- Joins a water cannon's barrel to its screw-on nozzle, which must come off for service.
- Barrel: stainless tube, 101.6 x 4. Datum: the collar's back face, where the tube enters.
- Nozzle body: M104 x 2 internal thread from 60 to 85, a smooth bore of 100 from 92.8 to 104, then a waterway of 84.
- The nozzle carries a camera and an actuator, so it must be set at any angle round the axis. A ring nut, M104 x 2 and 27 long, then locks it from behind, up to 60.
- The joint is sealed by an O-ring, 94 x 3, in the smooth bore.
- At 10 bar the water pulls the nozzle off with 7.9 kN.
- 40 L/s pass through; steps in the bore would disturb the jet.
- Outdoors, frost. 60 a year.

One turned piece has to be weld end, thread and seal spigot. Since the barrel is stainless, I take 304 as well, and turn it in one go so that thread and seal run true to each other.

The tube enters a socket of 102, 3 deep, and is welded to a shoulder of 116. From 35 to 84 runs the M104 x 2 thread: the front half is for the nozzle, the rear half for the ring nut. The nozzle can stop at any angle and is jammed there.

Behind the thread an undercut of 101 leaves a wall of 3.5 over the 94 bore. That is 1,070 mm², and 7.9 kN give 7 MPa.

The spigot is 99.9, with a groove of 95.3 for the O-ring. Over a straight bore of 94, only 0.65 of wall would stay under that groove. So the bore narrows from 94 to 84 between 70 and 99, which leaves about 4.8 there. The same taper leads the water to the nozzle's 84. For the groove alone it could stop at 86, with about 4 of wall, but then a step of 1 all round would face the flow.

CAD program (CadQuery, mm):

```python
"""Barrel collar."""

import cadquery as cq

PIPE_D = 101.6
SOCKET = 3
NOZZLE_THREAD = 104

FLANGE_BORE = 94

# (diameter, height) corners, chamfers included
profile = [
    (PIPE_D + 0.4, 0),
    (114, 0), (116, 1),
    (116, 29), (114, 30),
    (101, 30), (101, 35),
    (NOZZLE_THREAD, 35),
    (NOZZLE_THREAD, 84 - 1.5), (NOZZLE_THREAD - 2 * 1.5, 84),
    (99.9, 84), (99.9, 94),
    (95.3, 94), (95.3, 98),
    (99.9, 98),
    (99.9, 102), (97.9, 103),
    (85, 103), (84, 102.5),
    (84, 99),
    (FLANGE_BORE, 70), (FLANGE_BORE, SOCKET),
    (PIPE_D + 0.4, SOCKET),
]

collar = (
    cq.Workplane("XZ")
    .polyline([(d / 2, z) for d, z in profile])
    .close()
    .revolve(360, (0, 0, 0), (0, 1, 0))
)

result = collar
```
